Two of these posts hold a small bearing plate parallel to the main plate of a dial movement, so we need 4,000 a year. Heights are from the main plate's rear face.

The main plate is brass, 2 mm thick, with reamed 3.2 mm holes. The bearing plate is 1 mm thick, has holes of the same size, and must lie with its near face at 11 mm. It is taken off for service, and must return to the same place because it carries a gear arbor's jewel. An M2 × 4 pan head screw holds it to each post. Wheels and a neighbouring bridge leave a free circle of 5.5 mm round each post's axis. Forces from the gears are at most 1.4 N. The case is closed and dry.

The post has to set a height and a position, and do so again after service. A 4.5 mm body, 11 mm long between shoulders, sets the height and stays inside the free circle.

At one end a foot, 3.235 mm across and 2 mm long, is pressed into the main plate with 0.035 mm of interference. A 0.2 mm chamfer leads it in. At the other end a 3.165 mm spigot locates the bearing plate with 0.035 mm of play, so it lifts off by hand. The spigot is only 0.8 mm long. Were it as long as the 1 mm plate is thick, the screw head could bear on the post and leave the plate loose.

The M2 hole is 6 mm deep, for 3.8 mm of screw. Free-cutting brass C360 suits turning and tapping at this size, and the load is trivial.

The model, in CadQuery:

```python
"""Cock pillar."""

import cadquery as cq

PLAY = 0.035
TURNED_TIGHT = 0.035
M2 = 2
CASE_H = 14
PLATE_T = 2
BRIDGE_T = 1
COCK_Z = 2
PILLAR_D, PILLAR_SEAT, PILLAR_HOLE = 4.5, 3.2, 6

bridge_z = COCK_Z

shoulder = CASE_H - bridge_z - BRIDGE_T
end = shoulder + BRIDGE_T - 0.2
post = (
    cq.Workplane("XY", origin=(0, 0, -PLATE_T))
    .circle((PILLAR_SEAT + TURNED_TIGHT) / 2)
    .extrude(PLATE_T)
    .faces("<Z")
    .edges()
    .chamfer(0.2)
    .faces(">Z")
    .workplane()
    .circle(PILLAR_D / 2)
    .extrude(shoulder)
    .faces(">Z")
    .workplane()
    .circle((PILLAR_SEAT - PLAY) / 2)
    .extrude(end - shoulder)
    .faces(">Z")
    .workplane()
    .hole(M2, PILLAR_HOLE)
)

result = post
```
